- Two roof shells shut against each other over the end wall of a docking station. This part stops them there.
- Datum: the wall's outer face, on the station's centre plane.
- Mounting point: a crush-proof 9 mm hole through wall and rail, 721.3 mm above the ground, reached from inside.
- Shell edges: one from each side, sloping at 45°. Shut, their lines meet 739 mm above the ground. Each edge is 28 mm wide, from 40.5 to 68.5 mm out from the wall.
- Load: 1 kN square to each edge, both at once.
- Open weather. 20 a year.

Both edges must touch together, whichever way the part is turned on its screw, so it is round. The edges' lines meet 17.7 mm above the mounting axis. The distance square to a 45° edge is 17.7 × 0.707 = 12.5 mm, which makes the diameter 25 mm.

Two loads of 1 kN at 45° add up to 1.4 kN downward, centred 54.5 mm from the wall: about 77 N m. On a 25 mm bar that is 50 MPa, well within 6061-T6. Tipping on its rim, it pulls the screw with 77 / 0.0115 = 6.7 kN.

It is faced and chamfered from bright bar, 110 mm long, so it passes the shells' outer face by about 41 mm. An M8 thread, 18 mm deep, in one end takes a screw from inside the rail, so no fixing shows outside. Black powder coat protects it.

CAD program (CadQuery, mm):

```python
"""Peg. It lies along z, the mounting axis: z = 0 is the wall's outer face, and z points away from the wall."""

import cadquery as cq

PEG_D = 25
PEG_L = 110
COARSE = {3: 0.5, 4: 0.7, 5: 0.8, 6: 1, 8: 1.25, 10: 1.5, 12: 1.75, 16: 2}


def blind_thread(d, depth):
    """A blind thread is drilled three pitches deeper, to a point."""
    pitch = COARSE[d]
    core, deep = (d - pitch) / 2, depth + 3 * pitch
    return (
        cq.Workplane("XZ")
        .polyline([(0, 0), (d / 2, 0), (d / 2, depth), (core, depth), (core, deep), (0, deep + 0.6 * core)])
        .close()
        .revolve(360, (0, 0), (0, 1))
    )


peg = (
    cq.Workplane("XY")
    .circle(PEG_D / 2)
    .extrude(PEG_L)
    .edges("%CIRCLE")
    .chamfer(1)
    .cut(blind_thread(8, 18))
)

result = peg
```
